We need the turning half of the hose swivel on a suction pool cleaner. The hose plugs into it and must stay in when somebody lifts the full cleaner by it, with 75 N.

Heights are from the end of the cleaner's neck. An acetal bush there has a 34.7 mm bore, which runs 8 mm down into the neck. An HDPE slip washer on top of the bush ends at 3.5 mm. The polypropylene union nut has a cavity 44.8 mm across, a shoulder at 7.05 mm with a 41.3 mm opening, and its top at 21 mm. Leave about half a millimetre of end play.

The hose's soft male cuff is 36.5 mm at the tip, tapers 1:20, and is 30 mm long with a 32 mm bore. Pieces of 15 mm pass through. It works in pool water, ungreased. Owners push the hose in by hand.

One moulding has to be bearing, flange and socket. Acetal slides well when wet on the washer and the nut, which take the thrust, and is stiff enough to grip a soft cuff. On the acetal bush it wears faster, as like plastics do. The journal bears only the hose's side pull there, but its wear is still to be tested.

The journal is 34.2 mm across and reaches 6 mm below the datum. The flange is 44 mm wide and 3 mm thick, which leaves 0.55 mm under the nut. Lifting presses it on a ring from 41.3 to 43.9 mm across: 75 / 174 mm² = 0.4 MPa.

The socket is 40.7 mm outside, so it turns inside the nut's opening, and it ends 8 mm above the nut. It takes 22 mm of the cuff. It follows the 1:20 taper but is 0.4 mm narrower, and a 0.3 mm ring inside bites on the cuff. I estimate the grip at 135 N, to be tested wet. The ring is low enough to strip off the mould's core.

The narrowest bore is 30 mm, twice the largest debris.

The part in CadQuery (millimetres):

```python
"""Hose spigot. The flanged tube that turns with the hose. Its socket takes the 38 mm male cuff of any pool hose.
Z = 0 is the root of the cleaner's neck; the neck's end, from which the brief measures, is at Z = 11"""

import cadquery as cq

THREAD_L = 11
FLANGE_D = 44
INSERT_T = 2
WASHER_T = 1.5
FLANGE_T = 3
JOURNAL_D = 34.2
FLANGE_Z = THREAD_L + INSERT_T + WASHER_T
SPIGOT_D, SPIGOT_END, SPIGOT_BORE = 40.7, 40, 30
SPIGOT_SEAT = FLANGE_Z + FLANGE_T + 0.5  # where the tip of the hose's male cuff comes to rest in it
SPIGOT_SQUEEZE = 0.4  # its socket is so much narrower than the cuff that is pushed home
SPIGOT_RING = [(32, 0), (32.6, 0.3), (33.4, 0.3), (35.5, 0)]  # station and height of the ring inside it that bites on the cuff
CUFF_TIP_D = 36.5
CUFF_TAPER = 1 / 20


def turned(points):
    """A solid of revolution about Z from (radius, height) points."""
    return cq.Workplane("XZ").polyline(points).close().revolve(360, (0, 0, 0), (0, 1, 0))


def cuff_r(run):
    """The radius of the hose taper, so far from a male end's tip."""
    return (CUFF_TIP_D + run * CUFF_TAPER) / 2


def spigot_socket():
    """The seat of the hose's male cuff as (radius, station) points, from its tip to the mouth."""
    return [(cuff_r(z - SPIGOT_SEAT) - SPIGOT_SQUEEZE / 2 - rise, z) for z, rise in [(SPIGOT_SEAT, 0), *SPIGOT_RING, (SPIGOT_END - 0.6, 0)]]


top, bore, floor = FLANGE_Z + FLANGE_T, SPIGOT_BORE / 2, SPIGOT_SEAT - 1
spigot = turned([(bore + 0.3, 5), (JOURNAL_D / 2 - 0.5, 5), (JOURNAL_D / 2 - 0.1, 5.6), (JOURNAL_D / 2, FLANGE_Z), (FLANGE_D / 2, FLANGE_Z), (FLANGE_D / 2 - 0.05, top),
                 (SPIGOT_D / 2, top), (SPIGOT_D / 2 - 0.2, SPIGOT_END), (cuff_r(SPIGOT_END - SPIGOT_SEAT) + 0.4, SPIGOT_END), *reversed(spigot_socket()),
                 (cuff_r(-1) - SPIGOT_SQUEEZE / 2, floor), (bore + 0.4, floor), (bore, FLANGE_Z)])

result = spigot
```
